A spraying drone's pump stands on a flat plate above two round braces, and one support on each brace has to carry it. Take the brace's axis as height 0 and the middle of the support as x = 0. The brace is a 20 mm aluminium tube with a 1 mm wall, drilled upright at x = ±26 mm with 5.1 mm holes, which pass the sleeves. The plate is 3 mm phenolic laminate. Its underside is at 14 mm, with 4.5 mm holes at the same places. M4 bolts pass through plate, support and brace. Below the plate they run in 5 mm steel sleeves 25.7 mm long, which are there to protect the tube. Pump and plate weigh about 0.7 kg, so a 3 g landing puts some 10 N on each support; the pump also shakes all the time it runs. Leaks and mud reach this place. The yearly number is 200.

With only 10 N to carry, stiffness against rattling counts for more than strength. I print the support in PA12: it is light, stands the chemicals and needs no tooling.

It is a block 72 mm long and 27 mm wide with a 20.3 mm bore, slid onto the brace from its end. The flat top at 14 mm seats the plate and keeps it from rocking. There are 3.85 mm of nylon over the tube.

Below, the block ends at -12 mm, so its whole height is 26 mm, and 29 mm with the plate. The bolts should squeeze out the fit's play, then tighten on steel and spare the thin tube. Sleeves of 25.7 mm, which end under the plate, can't do that: each meets the plate only on a rim 0.25 mm wide round the 4.5 mm hole, 3.7 mm² in all. An M4 bolt pulled to 2 kN presses there with some 540 MPa, and the laminate stands about 300, so the sleeve sinks in and the squeeze goes on into the tube. I therefore ask the plate's designer to open its four holes for these bolts to 5.3 mm, and the sleeves' designer to lengthen them to 28.7 mm, so that they reach through the plate and the bolt's head lands on steel after 0.3 mm of squeeze. Without both, the tube isn't spared. The sleeves must be cut from hard-drawn 304 stainless tube, which yields above 500 MPa: the same 2 kN puts some 350 MPa in their 0.4 mm wall, and soft 304 yields at about 210. The model below draws only the support, without the plate or the sleeves. The sleeves run in 5.3 mm holes, which suit the longer ones as they are.

Between the bolts the lower half is cut away over 32 mm, since nothing is clamped there. What stays is a full ring at each bolt and a bridge under the plate. The lower edges are rounded to 8 mm.

The part in build123d (millimetres):

```python
"""Pump saddle."""

from build123d import *

GEAR_SEAT_D = 20.3
GEAR_BOSS_D = 27
GEAR_GRIP = 24
GEAR_HOLE_D = 5.1
CRUSH_SEAT_D = 5.3
BRACE_Z = 62
PUMP_PLATE_Z = 76
SADDLE_L = 72
SADDLE_BOLT_X = 26
UP, DOWN = (Align.CENTER, Align.CENTER, Align.MIN), (Align.CENTER, Align.CENTER, Align.MAX)


def facing(at, way):
    """A place at that point whose z points that way."""
    return Plane(tuple(Vector(at)), z_dir=tuple(Vector(way))).location


def rod(at, way, d, length, mode=Mode.ADD):
    with Locations(facing(at, way)):
        Cylinder(d / 2, length, align=UP, mode=mode)


def bore(at, way, d, depth):
    rod(at, way, d, depth, Mode.SUBTRACT)


def cross_hole(at, way, d=GEAR_HOLE_D):
    bore(Vector(at) - Vector(way) * GEAR_GRIP, way, d, 2 * GEAR_GRIP)


top = PUMP_PLATE_Z - BRACE_Z
with BuildPart() as saddle:
    with BuildSketch(Plane.YZ) as section:
        with Locations((0, top)):
            Rectangle(GEAR_BOSS_D, top + GEAR_GRIP / 2, align=(Align.CENTER, Align.MAX))
        fillet(section.vertices().group_by(Axis.Y)[0], 8)
        Circle(GEAR_SEAT_D / 2, mode=Mode.SUBTRACT)
    extrude(amount=SADDLE_L / 2, both=True)
    Box(2 * SADDLE_BOLT_X - 20, 2 * GEAR_BOSS_D, GEAR_BOSS_D, align=DOWN, mode=Mode.SUBTRACT)
    for way in (-1, 1):
        cross_hole((way * SADDLE_BOLT_X, 0, 0), (0, 0, 1), CRUSH_SEAT_D)

result = saddle.part
```
